For tall walls, a printer's mast is prolonged by a piece that swings up on a hinge and must continue the guide rail without a step. The mast is an 80 × 40 mm slotted profile (slot 8, 40 mm pitch); from the centre of its top face, two 7 mm pins stand 5 mm up, their top 4 mm tapering to 4 mm across so that holes can swing onto them, at 20 mm to either side along the 80 mm, hinge leaves take M6 screws 30 and 70 mm beyond the joint on both 40 mm faces, and joining bars slide across the joint in the two slots of one 80 mm face. The rail is screwed along a slot of the opposite 80 mm face, a stop bracket reaches 630 mm beyond the joint, and a belt pulley near the end pulls back toward the joint with 500 N, 64 mm outside a 40 mm face and 16 mm outside the rail's 80 mm face; 200 a year.

The rail and the joining bars must run straight on from the mast, so the extension uses the same 80 × 40 mm slotted profile in 6063. Any other section would need adapters for slots, rail and hinge. Its 80 mm depth also lies in the plane in which the belt pulley bends it: 500 N × 104 mm from the centre line = 52 N m. The same pull also bends it across its 40 mm: 500 N × 36 mm = 18 N m. Together they load the section with about 6 MPa, which is little for 6063.

It is sawn to 650 mm, 20 mm more than the stop bracket needs.

At the joint end the two cores are reamed to 7.02 mm, 12 mm deep. They slip over the 7 mm pins and set the rail's line each time the piece is raised, so the hinge need not be exact. But a reamer follows the extruded core, and from bar to bar the cores lie a tenth or two off: the pins would then bind, or the rail would have a step. So mast and extension must be sawn from one bar, on either side of one cut, and stay a marked pair with the same face to the rail. The holes are deeper than the pins stand out, so the end faces meet first and carry the load.

The far end stays plain. Rail, hinge, pulley and stop all clamp in the slots, so no cross holes weaken the section, and the stop can be set by hand.

The part in build123d (millimetres):

```python
"""Mast extension. z runs from the far end, at 0, to the joint end, at 650; the 80 mm lie along x."""

from functools import cache
from build123d import *

RIGHT = (1, 0, 0)
BACK = (0, 1, 0)
MODULE, PROFILE_R, PROFILE_WALL, CORE = 40, 4, 1.8, 6.8
SLOT, LIP, LIP_RETURN = 8.2, 4.5, 13
SLOT_W, SLOT_SHOULDER, SLOT_FLOOR, SLOT_DEEP = 20.4, 8.5, 10.6, 13.4
BOLT_HOLE = 7
BOLT_HEAD_BORE = 11
CORE_THREAD = 24
EXTENSION_L = 650
REGISTER_DEEP = 12
REGISTER_HOLE = 7.02


def facing(way, *points, x=None):
    """Places at the points, with their z along way."""
    return [Plane(Vector(p), x_dir=x or (BACK if way[0] else RIGHT), z_dir=way).location for p in points]


def profile_cores(cells):
    return [((k - (cells - 1) / 2) * MODULE, 0) for k in range(cells)]


def slot_outline():
    """The corners of a T-slot in the upper face of a cell."""
    face = MODULE / 2
    half = [(SLOT / 2, face), (SLOT / 2, face - LIP), (LIP_RETURN / 2, face - LIP), (LIP_RETURN / 2, face - PROFILE_WALL),
            (SLOT_W / 2, face - PROFILE_WALL), (SLOT_W / 2, face - SLOT_SHOULDER), (SLOT_FLOOR / 2, face - SLOT_DEEP)]
    return [*half[::-1], *((-x, y) for x, y in half)]


@cache
def profile_section(cells):
    """40 x 40 (one cell) or 80 x 40 (two), with a T-slot in each free side of a cell."""
    face = MODULE / 2
    corner = face - SLOT_W / 2 - 2 * PROFILE_WALL
    with BuildSketch() as section:
        RectangleRounded(cells * MODULE, MODULE, PROFILE_R)
        for centre in profile_cores(cells):
            with Locations(centre):
                Circle(CORE / 2, mode=Mode.SUBTRACT)
                for turn in [0, 180] + [90] * (centre[0] <= 0) + [-90] * (centre[0] >= 0):
                    Polygon(*slot_outline(), align=None, rotation=turn, mode=Mode.SUBTRACT)
        with GridLocations(cells * MODULE - 2 * PROFILE_WALL - corner, MODULE - 2 * PROFILE_WALL - corner, 2, 2):
            RectangleRounded(corner, corner, PROFILE_R - PROFILE_WALL, mode=Mode.SUBTRACT)
        if cells == 2:
            neck = face - SLOT_W / 2 - PROFILE_WALL
            quarter = [(SLOT_DEEP, SLOT_FLOOR / 2), (neck, SLOT_FLOOR / 2 + SLOT_DEEP - neck), (neck, face - PROFILE_WALL)]
            side = [(x, -y) for x, y in quarter[::-1]] + quarter
            Polygon(*side, *((-x, -y) for x, y in side), align=None, mode=Mode.SUBTRACT)
    return section.sketch


def profile(cells, length, threaded=(), bolts=()):
    """A cut length along z, its cores tapped M8 at the ends named, with holes for bolts across it; each is given by the way and the face of its head."""
    with BuildPart() as bar:
        extrude(profile_section(cells), amount=length)
        for z in threaded:
            with Locations(*((x, y, z) for x, y in profile_cores(cells))):
                Hole(8 / 2, CORE_THREAD)
        for way, point in bolts:
            with Locations(*facing(way, point)):
                CounterBoreHole(BOLT_HOLE / 2, BOLT_HEAD_BORE / 2, LIP)
    return bar.part


with BuildPart() as extension:
    add(profile(2, EXTENSION_L))
    with Locations(*((x, y, EXTENSION_L) for x, y in profile_cores(2))):
        Hole(REGISTER_HOLE / 2, REGISTER_DEEP)

result = extension.part
```
